Design the right-hand door leaf of a wet grinding chamber, 40 a year. It shuts flush with the cabinet's face and keeps spray in.

Measure left from its pivot axis and up from the doorway's lower edge. The axis lies 10 mm behind the outer face. The jamb is 18 mm to its right, the left door's edge 314 mm to its left, and the doorway 760 mm high. The leaf turns 115° outward on pins at top and bottom, in 8 mm bushes. A foam seal meets its top and bottom rims 20 mm behind the face, and ends 22 mm left of the axis, clear of the heel's swing. A rubber strip on the left door's edge shuts the gap between the leaves.

It carries:
- a pane of 261 x 583 mm, centred at 125.5 left, 380 up, clamped and sealed round its edge
- a flush handle at 274 left, 375 up: upright pocket 110 x 28 mm, two M4 studs 128 mm apart
- a lock tongue at 235 left, 738 up, which holds 1000 N

Parts of their own, welded to the sheet, are the sleeves that hold the bushes, the studs that clamp the pane, a tapped block for the tongue, a drip lip below the pane and a lug for the stay that stops the leaf at 115°.

Complete, it weighs about 5 kg. Water and grinding sludge strike the inside.

A folded pan gives a stiff leaf and a rim for the seal from one sheet. The door is 2 mm DC01, laser-cut, bent 20 mm deep all round, welded at the corners and powder-coated. At 328 x 756 mm it leaves 2 mm to the jamb, to the other door and at top and bottom.

The bend's 4 mm outer radius matters at the hinge. A square corner would sweep √(16² + 10²) = 18.9 mm from the axis and hit the jamb at 18 mm. The rounded one sweeps √(12² + 6²) + 4 = 17.4 mm.

The window is 213 x 535 mm, so the pane laps it by 24 mm for seal and clamping. It sits toward the hinge, which leaves 80 mm of sheet for the handle and 35 mm beside the pivots. The handle's slot is 0.5 mm clear of its pocket all round.

The 8.2 mm pivot holes are drilled after folding, so that top and bottom line up.

CAD program (FreeCAD, mm):

```python
"""Right door.

The origin is the middle of its outer face, with x to the right, y up the door and z outward.
The pivot axis lies at x = 148, z = -10, and the doorway's lower edge at y = -380.
"""

import FreeCAD as App
import Part
from FreeCAD import Vector
import math

UP = Vector(0, 0, 1)
DOWN = Vector(0, 0, -1)
BACK = Vector(0, 1, 0)
SIDES = (-1, 1)
CLEAR = {3: 3.4, 4: 4.5, 5: 5.5, 6: 6.6, 8: 9, 12: 13.5}  # clearance holes
SKIN = 2
OPENING_W = 662
DOORWAY_Z = (655, 1415)
GAP = 2
DOOR_T = 20
DOOR_W, DOOR_H = (OPENING_W - 3 * GAP) / 2, DOORWAY_Z[1] - DOORWAY_Z[0] - 2 * GAP
WINDOW_W, WINDOW_H, WINDOW_R, WINDOW_OFF = 213, 535, 25, 22.5
GRIP_L = 106
GRIP_W = 24
HANDLE_STUDS = 128
DOOR_HANDLE = (-126, -5)
PIVOT_IN = 16
PIVOT_D = 10
SLEEVE_BORE = 8


def span(size, middle=0):
    return middle - size / 2, middle + size / 2


def block(x, y, z, r=0):
    """A box between three spans, with the edges along z rounded."""
    size = [abs(b - a) for a, b in (x, y, z)]
    box = Part.makeBox(*size, Vector(min(x), min(y), min(z)))
    if r:
        box = box.makeFillet(r, [e for e in box.Edges if e.BoundBox.ZLength > e.Length / 2])
    return box


def slot(length, width):
    r = width / 2
    a = length / 2 - r
    return Part.Face(Part.Wire([
        Part.makeLine(Vector(-a, -r, 0), Vector(a, -r, 0)),
        Part.Arc(Vector(a, -r, 0), Vector(a + r, 0, 0), Vector(a, r, 0)).toShape(),
        Part.makeLine(Vector(a, r, 0), Vector(-a, r, 0)),
        Part.Arc(Vector(-a, r, 0), Vector(-a - r, 0, 0), Vector(-a, -r, 0)).toShape(),
    ]))


def folded(size, length, h, t):
    """A sheet along y with a flange up to h on each side, in square bends of inside radius t."""
    way = 1 if h > 0 else -1
    a = size / 2
    b = a - 2 * t  # centre of the bends
    y = -length / 2

    def line(x1, z1, x2, z2):
        return Part.makeLine(Vector(x1, y, z1), Vector(x2, y, z2))

    def bend(s, r, turn):
        """A quarter circle, from the sheet to the flange or (turn = -1) back."""
        q = r * math.sqrt(0.5)
        points = [
            Vector(s * b, y, way * (2 * t - r)),
            Vector(s * (b + q), y, way * (2 * t - q)),
            Vector(s * (b + r), y, way * 2 * t),
        ]
        return Part.Arc(*points[::turn]).toShape()

    section = Part.Face(Part.Wire([
        line(-b, 0, b, 0),
        bend(1, 2 * t, 1),
        line(a, way * 2 * t, a, h),
        line(a, h, a - t, h),
        line(a - t, h, a - t, way * 2 * t),
        bend(1, t, -1),
        line(b, way * t, -b, way * t),
        bend(-1, t, 1),
        line(t - a, way * 2 * t, t - a, h),
        line(t - a, h, -a, h),
        line(-a, h, -a, way * 2 * t),
        bend(-1, 2 * t, -1),
    ]))
    return section.extrude(BACK * length)


def pan(w, d, h, t):
    """A sheet on z = 0 with four flanges up to h (down, if negative), relieved and closed for welding at the corners."""
    way = 1 if h > 0 else -1
    sheet = folded(w, d - 4 * t, h, t)
    parts = [folded(d, w - 4 * t, h, t).rotated(Vector(), UP, 90)]
    for s in SIDES:
        parts.append(block((s * w / 2, s * (w / 2 - t)), span(d - 2 * t - 0.4), (way * 2.5 * t, h)))
        parts.append(block(span(w - 2 * t - 0.4), (s * d / 2, s * (d / 2 - t)), (way * 2.5 * t, h)))
    return sheet.multiFuse(parts).removeSplitter()


def handle_cutout():
    grip = slot(GRIP_L + 5, GRIP_W + 5).extrude(DOWN * SKIN)
    studs = [Part.makeCylinder(CLEAR[4] / 2, SKIN, Vector(x, 0, 0), DOWN) for x in span(HANDLE_STUDS)]
    return Part.makeCompound([grip] + studs)


door = pan(DOOR_W, DOOR_H, -DOOR_T, SKIN)
door = door.cut(block(span(WINDOW_W, WINDOW_OFF), span(WINDOW_H), (-SKIN, 0), r=WINDOW_R))
handle = App.Placement(Vector(*DOOR_HANDLE, 0), App.Rotation(UP, 90))
door = door.cut(handle_cutout().transformed(handle.toMatrix()))
door = door.cut(Part.makeCylinder(
    (SLEEVE_BORE + 0.2) / 2, DOOR_H, Vector(DOOR_W / 2 - PIVOT_IN, -DOOR_H / 2, -PIVOT_D), BACK))

result = door.removeSplitter()
Part.show(result)
```
